The last tilting link of a robot's wrist swings ±115° between two cheeks 130 mm apart. The datum is where the tilt axis crosses the tool axis.
- At +49 mm on the tilt axis a reducer's 82 mm output drives it, by eight M8 screws on a 41 mm circle whose heads lie inside the link. The reducer's fixed nose, 113 mm across, begins at +53.
- At −61 mm a hollow pivot with a 56 mm spigot takes six M5 screws on 68 mm and lets two cables in.
- A gauge with two 6 mm pins holds the link to the driven side's cheek while the encoder is set, with the tool square to the forearm. Its pins enter from the side away from the forearm, at +78 mm on the tilt axis in the cheek and at +54 in the link.
- 78 mm down the tool axis a housing with an 84 mm spigot, 12 long, takes ten M5 screws on 96 mm.

On that housing a motor, 60 mm square, stands up inside the link and ends 74 mm above the datum. Its plugs must be reachable. Tilt torque peaks at 260 N m. 400 a year, in dusty air.

A motor inside and three joints outside make this a pot with two side faces. It is sand-cast in A356 with two cores, one for the room inside and a flat one for the recess in the driven side: 118 mm across, 6 mm wall, from 78 mm below the tilt axis to 82 above. The top is open by 90 mm for the plugs and takes a lid on four M4 screws.

Both side faces lie at 61 mm, 4 mm off the cheeks. The reducer's nose would foul a plain face there, so the driven side widens to a 150 mm flange with a 117 mm recess, and the nose turns free inside it. The mould parts along the plane of the two axes and can't draw this recess, hence its own core. The flange's rim has the hole for the gauge's pin, 8 mm deep. In the middle, 10 mm of wall is meant to remain under the eight M8 heads, from 39 to 49 mm on the tilt axis. As drawn the part misses this: the cut named "screw face" looks toward +Y and takes 39 to 42 mm, which leaves 7 mm of wall and a loose disc, 3 mm thick, where the heads should lie. It must look toward −Y, to take the cast stock from 36 to 39 mm. The heads end within 3 mm of the motor, so these screws go in first.

The pivot's side has a thick boss for its bore and threads. This side is machined from a 12 mm hole reamed on the tilt axis together with the reducer's seat, which keeps both ends in line.

CAD program (FreeCAD, mm):

```python
"""Tilt body."""

import math
import FreeCAD as App
import Part
from FreeCAD import Vector

STOCK = 3  # left on castings for machining
LEAD = 0.8
DRILL_POINT = 140
PITCH = {4: 0.7, 5: 0.8}
CLEARANCE = {8: 9}
WAYS = {"+X": ((0, 1, 0), (1, 0, 0)), "+Y": ((1, 0, 0), (0, 1, 0)),
        "-Y": ((1, 0, 0), (0, -1, 0)), "-Z": ((1, 0, 0), (0, 0, -1))}
HERE, CENTRE = App.Placement(), [(0, 0)]


def on(way, x=0, y=0, z=0):
    """A sketch plane through a point, looking that way."""
    x_dir, z_dir = (Vector(*v) for v in WAYS[way])
    return App.Placement(Vector(x, y, z), App.Rotation(x_dir, z_dir.cross(x_dir), z_dir, "ZXY"))


def up(z):
    return App.Placement(Vector(0, 0, z), App.Rotation())


def polar(r, angle, x=0, y=0):
    return x + r * math.cos(math.radians(angle)), y + r * math.sin(math.radians(angle))


def ring(d, count, start=0):
    return [polar(d / 2, start + 360 * k / count) for k in range(count)]


def figure(points):
    """A polygon; a corner with a third number is filleted by so much."""
    bends = []
    for before, corner, after in zip(points[-1:] + points[:-1], points, points[1:] + points[:1]):
        p = Vector(0, corner[0], corner[1])
        if len(corner) == 2:
            bends.append([p])
            continue
        r = corner[2]
        u = (Vector(0, before[0], before[1]) - p).normalize()
        v = (Vector(0, after[0], after[1]) - p).normalize()
        half = u.getAngle(v) / 2
        middle = (u + v).normalize()
        reach = r / math.tan(half)
        bends.append([p + u * reach, p + middle * (r / math.sin(half) - r), p + v * reach])
    edges = []
    for bend, following in zip(bends, bends[1:] + bends[:1]):
        if len(bend) == 3:
            edges.append(Part.Arc(*bend).toShape())
        edges.append(Part.LineSegment(bend[-1], following[0]).toShape())
    return Part.Face(Part.Wire(edges))


def spin(section, at=HERE):
    """Revolves a half section about the z axis of `at`."""
    body = figure(section).revolve(Vector(0, 0, 0), Vector(0, 0, 1), 360)
    body.Placement = at
    return body


def solid_section(profile):
    return [(0, profile[0][1]), *profile, (0, profile[-1][1])]


def holes(at, points, d, depth, kind="drill", tap=0, thread=0):
    """Holes into the face at `at`. kind: "drill" or "ream"."""
    r = d / 2
    point = r / math.tan(math.radians(DRILL_POINT / 2)) if kind == "drill" else 0
    mouth = [(r, -thread), (tap / 2, -thread), (tap / 2, 0)] if tap else [(r, 0)]
    section = [(0, -depth - point), (r, -depth), *mouth, (0, 0)]
    return [spin(section, at * App.Placement(Vector(x, y, 0), App.Rotation())) for x, y in points]


def tapped(at, points, size, length):
    """Tapped holes for that length of screw."""
    pitch = PITCH[size]
    thread = math.ceil(length + 2 * pitch)
    return holes(at, points, round(size - pitch + 0.01, 1), thread + math.ceil(2 * pitch), tap=size, thread=thread)


def dowel_hole(at, points, d, depth):
    return holes(at, points, d, depth, "ream")


def mill(at, d, height=STOCK, band=0, lead=0):
    """A milled face or bore with its floor at `at`. band: how far in from the outline there is metal."""
    r = d / 2
    inner = r - band if band else 0
    mouth = [(r, height - lead), (r + lead, height), (r + lead, height + STOCK)] if lead else [(r, height)]
    return spin([(inner, 0), (r, 0), *mouth, (inner, mouth[-1][1])], at)


WRIST_ZERO_PIN = 6
J5_ZERO_Y = (54, 78)
TILT_D, TILT_TOP, TILT_UNDER, TILT_SIDE, TILT_FLANGE_D = 118, 82, -78, 61, 150
J5_OUTPUT_Y, J5_OUTPUT_GRIP, J5_RECESS_Y, J5_RECESS_D = 49, 10, 51.5, 117  # the reducer's nose lies in a recess of the tilt body's flange
J6_SPIGOT_D = 84
J6_FLOOR = 4
LID_SEAT = 4
DATUM_D = 12  # reamed on the J5 axis with the reducer's seat; the trunnion's bore is set from it
J5_REDUCER_OUTPUT = 82
TRUNNION_L = 21

TILT_WORK = [
    # reducer side
    mill(on("+Y", y=TILT_SIDE), TILT_FLANGE_D + 6, band=26),
    # reducer recess
    mill(on("+Y", y=J5_RECESS_Y), J5_RECESS_D, TILT_SIDE - J5_RECESS_Y, 0, LEAD),
    # J5 output seat
    mill(on("+Y", y=J5_OUTPUT_Y), J5_REDUCER_OUTPUT, J5_RECESS_Y - J5_OUTPUT_Y, 0, 0.5),
    *dowel_hole(on("+Y", y=J5_OUTPUT_Y), CENTRE, DATUM_D, J5_OUTPUT_GRIP + 5),
    *dowel_hole(on("+X", TILT_FLANGE_D / 2, J5_ZERO_Y[0]), CENTRE, WRIST_ZERO_PIN, 8),
    # trunnion side
    mill(on("-Y", y=-TILT_SIDE), 100, band=28),
    # trunnion bore
    mill(on("-Y", y=-43), 56, 18, 6, LEAD),
    # screw face
    mill(on("-Y", y=J5_OUTPUT_Y - J5_OUTPUT_GRIP), 55),
    # lid face
    mill(up(TILT_TOP), TILT_D + 6, band=20),
    # J6 face
    mill(on("-Z", z=TILT_UNDER), TILT_D + 6, band=26),
    # J6 bore
    mill(on("-Z", z=-56), J6_SPIGOT_D, 22, 6, 0.5),
    # J5 output, trunnion, lid and J6 case screws
    *holes(on("+Y", y=J5_OUTPUT_Y), ring(41, 8), CLEARANCE[8], J5_OUTPUT_GRIP + 0.5),
    *tapped(on("-Y", y=-TILT_SIDE), ring(68, 6), 5, 30 - TRUNNION_L),
    *tapped(up(TILT_TOP), ring(104, 4), 4, 10 - LID_SEAT),
    *tapped(on("-Z", z=TILT_UNDER), ring(96, 10), 5, 25 - (J6_FLOOR + 10))]


def tilt_skin():
    skin = spin(solid_section([(36, TILT_UNDER - STOCK), (TILT_D / 2, TILT_UNDER - 1.5),
                               (TILT_D / 2, TILT_TOP + 1.5), (36, TILT_TOP + STOCK)]))
    height = TILT_SIDE + STOCK - 20
    trunnion = spin(solid_section([(47, 0), (47 - height * math.tan(math.radians(2)), height)]), on("-Y", y=-20))
    skin = skin.fuse(trunnion)
    # the seam where the trunnion's pad meets the round body
    seam = [e for e in skin.Edges
            if all(p.y < -30 and abs(math.hypot(p.x, p.y) - TILT_D / 2) < 0.01 for p in e.discretize(9))]
    skin = skin.makeFillet(3, seam)
    flange = spin(solid_section([(50, 20), (50, 42, 4), (TILT_FLANGE_D / 2, 45, 3),
                                 (TILT_FLANGE_D / 2 - 0.5, TILT_SIDE + STOCK)]), on("+Y"))
    return skin.fuse(flange)


def tilt_room():
    room = spin(solid_section([(39, TILT_UNDER - 5), (39, -58), (53, -54, 4), (53, TILT_TOP - 20, 4),
                               (45, TILT_TOP - 15), (45, TILT_TOP + 5)]))
    # wall behind the reducer's recess
    room = room.cut(Part.makeBox(100, 20, 2 * TILT_TOP + 20, Vector(-50, 43, -TILT_TOP - 10)))
    room = room.cut(Part.makeCylinder(54.5 / 2, 20, Vector(0, J5_OUTPUT_Y - J5_OUTPUT_GRIP - STOCK, 0), Vector(0, 1, 0)))
    room = room.cut(Part.makeCylinder(42, 20, Vector(0, -44, 0), Vector(0, -1, 0)))
    return room.fuse(Part.makeCylinder(25, TILT_SIDE + 5, Vector(0, 0, 0), Vector(0, -1, 0)))


body = tilt_skin().cut(tilt_room())
for tool in TILT_WORK:
    body = body.cut(tool)

result = body.removeSplitter()
Part.show(result)
```
